A slow underwater glider, 114.3 mm in diameter, needs a streamlined nose in front of its flat front plate.

Requirements:
- It sits on the plate, flush with the 114.3 mm hull, and reaches at most 150 mm forward.
- Six M3 cap screws on a 54 mm radius, 60 degrees apart with one at each side, hold the plate. Each passes through a steel bush on the plate, 4.6 across and 3 high, with a flange of 6.2 x 0.5 on top. The heads are 5.5 across and are reached from the front.
- A water port on the axis stands 8 mm out of the plate, with a nut 18.5 across its corners. It draws in and blows out 7.4 mL/s.
- When the glider is launched level, at most 5 mL of air may stay trapped.
- Fresh and sea water to 10 m; ten a year.

A sealed nose would have to stand the pressure and would lift the bow, so this one floods and carries almost no load. That allows a PLA print with walls from 2 mm, solid so that no water creeps in.

The shape is a tangent ogive with a rounded tip, 125 mm long. Its inside leans less than 50 degrees from upright, so it prints base down. Two oval windows, 36 x 15, lie at top and bottom: water enters below, and all but about 3 mL of air leaves above. Together they open about 850 mm², ample for 7.4 mL/s.

At the base the wall thickens to a bore of 97, which makes room for the screws. Each bush stands in a notch 4.8 wide. Its 6.2 flange overlaps the 3 mm seat by 0.7 on each side and keeps the nose on, while the steel takes the screw's clamp. Above each seat, a 6.8 channel lets head and key in.

The part in CadQuery (millimetres):

```python
"""Nose cone. A flooded tangent ogive with a rounded tip; z = 0 is its base."""

import math
import cadquery as cq

TUBE_OD = 114.3
HULL_R = TUBE_OD / 2
CAP_SCREW_R, CAP_SCREW_ANGLES = 54, range(0, 360, 60)
NOSE_LENGTH, OGIVE_LENGTH, NOSE_TIP_D = 125, 129, 13
FAIRING_WALL, FAIRING_BORE, FAIRING_SEAT, CHANNEL_D = 3, 97, 3, 6.8
LIMITER_D = 4.6
FLOOD_W, FLOOD_LENGTH, FLOOD_R = 15, 36, 42


def cap_screw_channels(length):
    """A notch in the seat for each bush, and over it a channel for the screw's head."""
    channels = cq.Workplane("XY")
    for z, width in ((0, LIMITER_D + 0.2), (FAIRING_SEAT, CHANNEL_D)):
        channels = channels.union(
            cq.Workplane("XY", origin=(0, 0, z))
            .polarArray(CAP_SCREW_R + width / 2, 0, 360, len(CAP_SCREW_ANGLES))
            .slot2D(2 * width, width)
            .extrude(length)
        )
    return channels


rho = (HULL_R**2 + OGIVE_LENGTH**2) / (2 * HULL_R)


def ogive(r, inset=0):
    return r, math.sqrt((rho - inset) ** 2 - (r + rho - HULL_R) ** 2)


nose = (
    cq.Workplane("XZ")
    .moveTo(HULL_R, 0)
    .radiusArc(ogive(NOSE_TIP_D / 2), -rho)
    .tangentArcPoint((0, NOSE_LENGTH), relative=False)
    .lineTo(*ogive(0, 2 * FAIRING_WALL))
    .radiusArc(ogive(FAIRING_BORE / 2, FAIRING_WALL), rho)
    .lineTo(FAIRING_BORE / 2, 0)
    .close()
    .revolve(360, (0, 0, 0), (0, 1, 0))
    .cut(cap_screw_channels(NOSE_LENGTH))
)

r, z = ogive(FLOOD_R)
slope = math.asin(z / rho)
flood = (
    cq.Workplane(
        cq.Plane(
            origin=(0, r, z),
            xDir=(0, math.sin(slope), -math.cos(slope)),
            normal=(0, math.cos(slope), math.sin(slope)),
        )
    )
    .ellipse(FLOOD_LENGTH / 2, FLOOD_W / 2)
    .extrude(3 * FAIRING_WALL, both=True)  # square to the wall, without a feather edge
)
nose = nose.cut(flood).cut(flood.rotate((0, 0, 0), (0, 0, 1), 180))

result = nose
```
